This shell closes the top of a small quadcopter's nose and carries what is mounted there. Measure from the centre plane, the line through the front hinge pins (forward is minus) and the lower shell's rim, which is 87 mm wide.

- Shell screws come from below at (±34.5, -50) and (±34.5, -18), seats at height 0, and at (±21.3, +29), height 13.3.
- Hinge pins at (±35, 0) have heads 7 mm across and 2.2 high, undersides at 7.2. Arms swing round them, under height 7.4, and push the pins toward each other with 90 N at full thrust and about 500 N in a hard landing.
- A camera plate's top lies at 4.0, with screws at (±22, -49) and (±26, -19).
- A removable receiver, the puck, is held by M3 thumbscrews at (±30, -31), reaching down to 11.8; its wings bear on this shell there, at height 15.5. Its socket, 9.9 x 4.1 mm, stands at (0, -30) on height 12.3.
- A visor fills the front below height 7.4, from -59 forward. The lower shell's deck, 56 mm wide, lies at height 10 from +5 aft, and the rear cover begins at +36.
- Outdoors, up to 40 °C; 20,000 a year.

I mould it in PC-ABS with a 1.5 mm wall. All bosses hang from the inside and point down, so a two-plate mould forms them and no shell screw shows on top. The rim steps up where the arms swing.

The two pins push against each other, so I join their bosses with a strut instead of thickening the skin. It is 1.1 mm thick at its free edge and blends into the skin with 0.75 mm radii. Near the pins it is only about 6 mm deep: 90 N on 7 mm² averages 13 MPa. The 500 N of a hard landing would average about 70 MPa if the skin took none of it, so that case needs a drop test.

The thumbscrews are undone often, so their posts are bored for brass inserts. The socket stands in a pocket with a ledge under it, which takes the push of plugging.

The part in build123d (millimetres):

```python
"""Nose cover. The front hinge pins' line lies at y = -54 and the lower shell's rim at z = 76; forward is -y."""

import functools
import math
from bisect import bisect
from itertools import accumulate
from typing import NamedTuple
from build123d import *

WALL = 1.5
DRAFT = 1.0
BOSS_DRAFT = 0.6
INSIDE_R = WALL / 2
SEAM = 0.05  # play between a shell and what is bonded into it
PILOT = 1.3
BOSS_D = 3.6
PILOT_DEPTH = 4.6
NOSE_SEAM = 76
DECK = 86
NOSE = [(-129.5, 4, 76, 79, 79, 74, 2.4, 2.4), (-128.5, 11, 76, 82.5, 83, 71.5, 2.8, 2.8), (-126, 19, 76, 85.5, 86.5, 68.5, 3.2, 3.2),
        (-122, 27.5, 76, 87.5, 89.5, 66, 3.7, 3.8), (-118, 33.5, 76, 88.5, 91.5, 65, 3.8, 4.2), (-114, 37.5, 76, 89.5, 93, 64.5, 3.6, 4.2),
        (-108, 40, 76, 90.5, 94.5, 64, 3.3, 4), (-100, 41.5, 76, 91.5, 96, 63.5, 3, 4), (-85, 43, 76, 91.5, 97, 62, 3.2, 3.6),
        (-68, 43.5, 76, 91.5, 97.5, 60, 3.4, 3.2), (-53, 43, 76, 92, 98.5, 58.5, 3.8, 3.4), (-45, 37, 78, 93, 99, 58.5, 4, 3.4),
        (-36, 28.5, 84, 95.5, 100, 60, 3.2, 3.4), (-29, 28.1, 86, 96.5, 100.5, 64, 2.8, 3), (-14, 28.1, 86, 98, 101.5, 70, 2.7, 3)]
HULL_TOP_HALF = 28.1
HULL_FRONT = -49
SCOOP_Y = -18
VISOR_TOP, VISOR_CHIN, VISOR_CHIN_HALF, VISOR_KNEE, VISOR_BACK = 83.4, 77.4, 13.5, 22.5, -113
STRUT_Y = -57
NOSE_SCREWS = [(34.5, -104), (34.5, -72)]
NOSE_DECK_SCREWS = [(21.3, -25)]
DECK_BOSS_TOP = 89.3
EYE_X = 30.2


class Arm(NamedTuple):
    hinge: tuple  # x, y, and the underside of the knuckle
    length: float  # from hinge to rotor
    angle: float  # open, from +x
    fold: float  # how far it swings shut
    shoulder: tuple  # where the full depth begins, on the front and on the rear side
    parting: float
    pod: float  # underside of the motor pod
    rows: list  # along the arm, half width, bottom, top
    leg: tuple  # diameter at the top, and how far the foot stands inboard
    buttress: list  # behind the shell's wall where it stops the open arm
    wrap: float  # how far round the hinge its wires wind when it is folded


FRONT = Arm((35, -54, 70.7), 141, -25, 111.5, (13.5, 19), 70.7, 69,
            [(8, 5.6, 66, 90.2), (40, 5.4, 66.3, 89.6), (80, 5.1, 67.2, 88), (110, 4.9, 68, 87), (118, 5, 68.2, 84.5), (126, 6, 68.6, 81.2), (135, 8.5, 69.3, 80)], (15, 10),
            [(8.2, -5, 0), (8.2, -8, 0), (13, -14.5, 0), (13, -5, 0)], 180)
KNUCKLE_R = 7.2
KNUCKLE_H = 12.5
KNUCKLE_GAP = 0.2
NECK_HALF = 5.3
PIN_HEAD = 7
PIN_HEAD_H = 2.2
MOUNT_Z = 79
MOUNT_T = 1
MOUNT_SCREWS = [(22, -103), (26, -73)]
WING_TOP = 95
THUMB_X = 30
THUMB_Y = -85
PUCK_BASE_Z = 98.4
PLUG = (8.3, 2.5)
PLUG_Y = -84
SOCKET_Z, SOCKET_LEDGE = (88.3, 96.8), 1.2
CUT = Mode.SUBTRACT
FAR = 300


def slope(degrees):
    return math.tan(math.radians(degrees))


def polar(r, degrees):
    return r * math.cos(math.radians(degrees)), r * math.sin(math.radians(degrees))


def pairs(spots):
    """Each spot and its twin on the other side."""
    return [(side * x, *rest) for x, *rest in spots for side in (1, -1)]


def both(solid):
    return [solid, solid.mirror(Plane.YZ)]


def block(x=(-FAR, FAR), y=(-FAR, FAR), z=(-FAR, FAR)):
    """A box between limits; what isn't given is open."""
    (x0, x1), (y0, y1), (z0, z1) = sorted(x), sorted(y), sorted(z)
    return Solid.make_box(x1 - x0, y1 - y0, z1 - z0, Plane((x0, y0, z0)))


def within(solid, *limits):
    """What lies inside all the limits."""
    for limit in limits:
        found = solid.intersect(limit)
        solid = Compound([s for part in (found if isinstance(found, list) else [found]) for s in part.solids()])
    return solid


def peg(d, z0, z1, at=(0, 0), draft=0.0):
    """An upright pin, d across at z0, that narrows toward z1 by its draft."""
    base, tall = Plane((*at, z0), x_dir=(1, 0, 0), z_dir=(0, 0, math.copysign(1, z1 - z0))), abs(z1 - z0)
    return Solid.make_cone(d / 2, d / 2 - tall * slope(draft), tall, base) if draft else Solid.make_cylinder(d / 2, tall, base)


def plan(corners, inset=0.0, z=0.0):
    """A closed outline through corners (x, y, radius), anticlockwise, drawn in by inset."""
    points, arcs = [Vector(x, y, z) for x, y, _ in corners], []
    for k, here in enumerate(points):
        a, b = (here - points[k - 1]).normalized(), (points[(k + 1) % len(points)] - here).normalized()
        left, turn = Vector(-a.Y - b.Y, a.X + b.X).normalized(), math.atan2(a.cross(b).Z, a.dot(b))
        tip, way = here + left * (inset / math.cos(turn / 2)), math.copysign(1, turn)
        r = corners[k][2] and max(corners[k][2] - way * inset, 0.25)
        reach = r * abs(math.tan(turn / 2))
        arcs.append((tip - a * reach, tip + left * (way * r * (1 / math.cos(turn / 2) - 1)), tip + b * reach))
    edges = []
    for arc, following in zip(arcs, arcs[1:] + arcs[:1]):
        if (arc[0] - arc[2]).length > 1e-6:
            edges.append(Edge.make_three_point_arc(*arc))
        edges.append(Edge.make_line(arc[2], following[0]))
    return Wire(edges)


def oblong(x, y, r=0):
    """The corners of a rectangle between limits."""
    (x0, x1), (y0, y1) = sorted(x), sorted(y)
    return [(x0, y0, r), (x1, y0, r), (x1, y1, r), (x0, y1, r)]


def centred(w, h, r=0):
    return oblong((-w / 2, w / 2), (-h / 2, h / 2), r)


def symmetric(right):
    """The corners of an outline, from those of its right half, front to rear."""
    return right + [(-x, y, r) for x, y, r in reversed(right) if x]


def prism(corners, z0, z1, draft=0.0, inset=0.0):
    """The outline at z0, raised to z1 and narrowing by its draft."""
    if not draft:
        return Solid.extrude(Face(plan(corners, inset, z0)), (0, 0, z1 - z0))
    return Solid.make_loft([plan(corners, inset, z0), plan(corners, inset + abs(z1 - z0) * slope(draft), z1)], ruled=True)


def along_y(solid):
    """What was drawn in x and y stands in x and z; what was its height points to the nose."""
    return solid.moved(Plane.XZ.location)


def blended(solid, other, r, reach=FAR):
    """Two solids as one, with a fillet where they meet; edges whose middle is over reach from x = 0 stay sharp."""
    joined = solid.fuse(other).solid()
    return joined.fillet(r, [edge for edge in new_edges(solid, other, combined=joined) if abs(edge.center().X) < reach]) if r else joined


def evenly(rows, count):
    """Rows at even steps, on curves that pass through the given ones and never overshoot them."""
    steps = [math.hypot(b[0] - a[0], max(abs(v - u) for u, v in zip(a[1:5], b[1:5]))) for a, b in zip(rows, rows[1:])]
    rates = [[(v - u) / h for u, v in zip(a, b)] for a, b, h in zip(rows, rows[1:], steps)]
    slopes = [rates[0], *([2 * p * q / (p + q) if p * q > 0 else 0 for p, q in zip(a, b)] for a, b in zip(rates, rates[1:])), rates[-1]]
    out = []
    for i in range(count):
        s, k = i * sum(steps) / (count - 1), 0
        while k < len(steps) - 1 and s > steps[k]:
            s, k = s - steps[k], k + 1
        t, h = s / steps[k], steps[k]
        out.append([(1 + 2 * t) * (1 - t) ** 2 * a + t * (1 - t) ** 2 * h * p + t * t * (3 - 2 * t) * b + t * t * (t - 1) * h * q
                    for a, b, p, q in zip(rows[k], rows[k + 1], slopes[k], slopes[k + 1])])
    return out


def section(y, half, mid, shoulder, crown, bottom, above, below, steps=9):
    """Points round one row of a skin, from its keel up the left side and back."""
    def quarter(high, power, swell):
        fine = []
        for k in range(201):
            x, rise = (max(v, 0) ** (2 / power) for v in polar(1, 90 * k / 200))
            fine.append(Vector(half * x, y, mid + high * rise + swell * math.cos(min(x / 0.85, 1) * math.pi / 2) ** 2))
        run = [0, *accumulate(math.hypot((b.X - a.X) / half, (b.Z - a.Z) / (abs(high) + swell)) for a, b in zip(fine, fine[1:]))]
        spots = [(bisect(run, s := run[-1] * k / steps) - 1, s) for k in range(1, steps)]
        return [fine[0], *(fine[i] + (fine[i + 1] - fine[i]) * ((s - run[i]) / (run[i + 1] - run[i])) for i, s in spots), Vector(0, y, mid + high + swell)]
    left = quarter(bottom - mid, below, 0)[::-1] + quarter(shoulder - mid, above, crown - shoulder)[1:]
    return left + [Vector(-p.X, p.Y, p.Z) for p in left[-2:0:-1]]


def skin(rows, inset, count):
    """A smooth body along y through rows; with inset, the body that lies so far under its surface."""
    rings, wires = [section(*row) for row in evenly(rows, count)], []
    for k, ring in enumerate(rings):
        before, after, points = rings[max(k - 1, 0)], rings[min(k + 1, count - 1)], []
        for i, point in enumerate(ring):
            points.append(point - (after[i] - before[i]).cross(ring[(i + 1) % len(ring)] - ring[i - 1]).normalized() * inset)
        if k in (0, count - 1):
            level = sum(p.Y for p in points) / len(points)
            points = [Vector(p.X, level, p.Z) for p in points]
        way = (points[1] - points[-1]) / 2
        wires.append(Wire([Edge.make_spline(points + points[:1], [way, way], parameters=list(range(len(points) + 1)), scale=False)]))
    return Solid.make_loft(wires)


def pilot_boss(at, face, root, deep=PILOT_DEPTH):
    """A boss from its face to its root, and the pilot hole that its screw cuts into."""
    draft = DRAFT if abs(root - face) < 25 else BOSS_DRAFT
    return peg(BOSS_D, face, root, at, -draft), peg(PILOT + 0.1, face, face + math.copysign(deep, root - face), at, DRAFT)


@functools.cache
def nose(inset=0.0):
    return skin(NOSE, inset, 36)


def hinge_place(arm):
    return Pos(*arm.hinge[:2]) * Rot(0, 0, arm.angle)


def neck(arm):
    """The arm's root in plan, from the hinge to its shoulder."""
    return [(0, -KNUCKLE_R, 0), (7.5, -KNUCKLE_R, 2), (arm.shoulder[0] - 1, 0.3 - NECK_HALF, 0), (arm.shoulder[0] + 1, 0.3 - NECK_HALF, 0),
            (arm.shoulder[1] + 1, NECK_HALF - 0.3, 0), (0, NECK_HALF - 0.3, 0)]


def fork(arm, low, high, play=0.02, draft=0.0):
    """The slot in which the arm's neck swings; its two ends are the stops."""
    first, last = sorted((0, arm.fold))
    front = [Vector(x, y).rotate(Axis.Z, first) for x, y, _ in [*neck(arm)[:3], (24, 0.3 - NECK_HALF, 0)]]
    rear = [Vector(x, NECK_HALF - 0.3).rotate(Axis.Z, last) for x in (24, 0)]
    swept = prism([(p.X, p.Y, 0) for p in [*front, Vector(polar(40, (first + last) / 2)), *rear]], low, high, draft, -play)
    return swept.fuse(peg(2 * (KNUCKLE_R + 0.3), low, high)).moved(hinge_place(arm))


def fork_roof(arm):
    return arm.hinge[2] + KNUCKLE_H + KNUCKLE_GAP


def buttress(arm, face, root):
    return prism(arm.buttress, face, root, -BOSS_DRAFT).moved(hinge_place(arm))


def pin_boss(arm, root):
    """The upper ear's boss, and its seat for the pin's head."""
    top = arm.hinge[2] + KNUCKLE_H
    return peg(PIN_HEAD + 3.2, fork_roof(arm), root, arm.hinge[:2], -DRAFT), peg(PIN_HEAD + 0.1, top, top + PIN_HEAD_H + 0.05, arm.hinge[:2])


def visor_outline(inset=0.0):
    """The visor as seen from the front, reaching back through the nose's wall."""
    r, low = VISOR_TOP - NOSE_SEAM, 2 * NOSE_SEAM - VISOR_TOP
    right = [(VISOR_CHIN_HALF, VISOR_CHIN, 5), (VISOR_KNEE, low, 4), (EYE_X + r + 0.3, low, r - 0.1), (EYE_X + r + 0.3, VISOR_TOP, r - 0.1)]
    return along_y(prism(symmetric(right), -VISOR_BACK - SEAM + inset, 135, inset=inset))


def chin():
    """The tongue of the lower shell that rises into the visor."""
    return block((-VISOR_KNEE + 3, VISOR_KNEE - 3), (-FAR, -120), (NOSE_SEAM - 1, VISOR_CHIN + 1))


def nose_cover_rim():
    """All that lies under the nose cover's rim: it steps up over the arm's neck, and again on to the deck."""
    under = block(z=(0, NOSE_SEAM)).fuse(block(y=(-50, FAR), z=(0, fork_roof(FRONT))), block((-HULL_TOP_HALF - 0.3, HULL_TOP_HALF + 0.3), (HULL_FRONT, FAR), (0, DECK)),
                                         block(y=(-36, FAR), z=(0, DECK)))
    return under.fuse(*both(fork(FRONT, NOSE_SEAM - 1, fork_roof(FRONT))), visor_outline(), chin()).clean()


def insert_top():
    """Where the puck's wings bear on the nose."""
    return WING_TOP - 3.5


def socket_seat():
    """The puck's socket stands on the floor of this pocket."""
    return prism(centred(PLUG[0] + 1.65, PLUG[1] + 1.65, 1.4), SOCKET_Z[0], PUCK_BASE_Z, -BOSS_DRAFT).moved(Pos(0, PLUG_Y))


with BuildPart() as cover:
    strut = prism(oblong((1 - FRONT.hinge[0], FRONT.hinge[0] - 1), (STRUT_Y - 0.55, STRUT_Y + 0.55)), fork_roof(FRONT), 100, -BOSS_DRAFT)  # takes the hinge pins' 90 N at full thrust
    add(blended(within(nose(), block(y=(-FAR, SCOOP_Y - SEAM))).cut(nose(WALL)).solid(), within(strut, nose(WALL / 2)).solid(), INSIDE_R, FRONT.hinge[0] - 4))
    bosses = [pilot_boss(at, NOSE_SEAM, 95) for at in pairs(NOSE_SCREWS)] + [pilot_boss(at, DECK_BOSS_TOP, 100) for at in pairs(NOSE_DECK_SCREWS)]
    bosses += [pilot_boss(at, MOUNT_Z + MOUNT_T, 97) for at in pairs(MOUNT_SCREWS)]
    pin, pin_seat = pin_boss(FRONT, 95)
    posts = [boss for boss, _ in bosses] + both(pin) + both(peg(7, insert_top() - 7.2, 95, (THUMB_X, THUMB_Y), -DRAFT))
    posts.append(prism(centred(PLUG[0] + 4.2, PLUG[1] + 4.2, 2.6), SOCKET_Z[0] - SOCKET_LEDGE, 100, -DRAFT).moved(Pos(0, PLUG_Y)))
    add(within(Compound(posts), nose(WALL / 2)))
    add([within(rib, nose(WALL / 2)) for rib in both(buttress(FRONT, NOSE_SEAM, 95))])
    add(both(peg(6.6, insert_top(), insert_top() - 4, (THUMB_X, THUMB_Y), -DRAFT)))  # pads for the puck's brass inserts
    add([hole for _, hole in bosses] + both(pin_seat) + both(peg(4 + 17 * slope(BOSS_DRAFT), insert_top() + 8.5, insert_top() - 6, (THUMB_X, THUMB_Y), BOSS_DRAFT)), mode=CUT)
    add([socket_seat(), prism(centred(PLUG[0] - 1, PLUG[1], 1), SOCKET_Z[0], SOCKET_Z[0] - 2).moved(Pos(0, PLUG_Y))], mode=CUT)
    add(nose_cover_rim(), mode=CUT)

result = cover.part
```
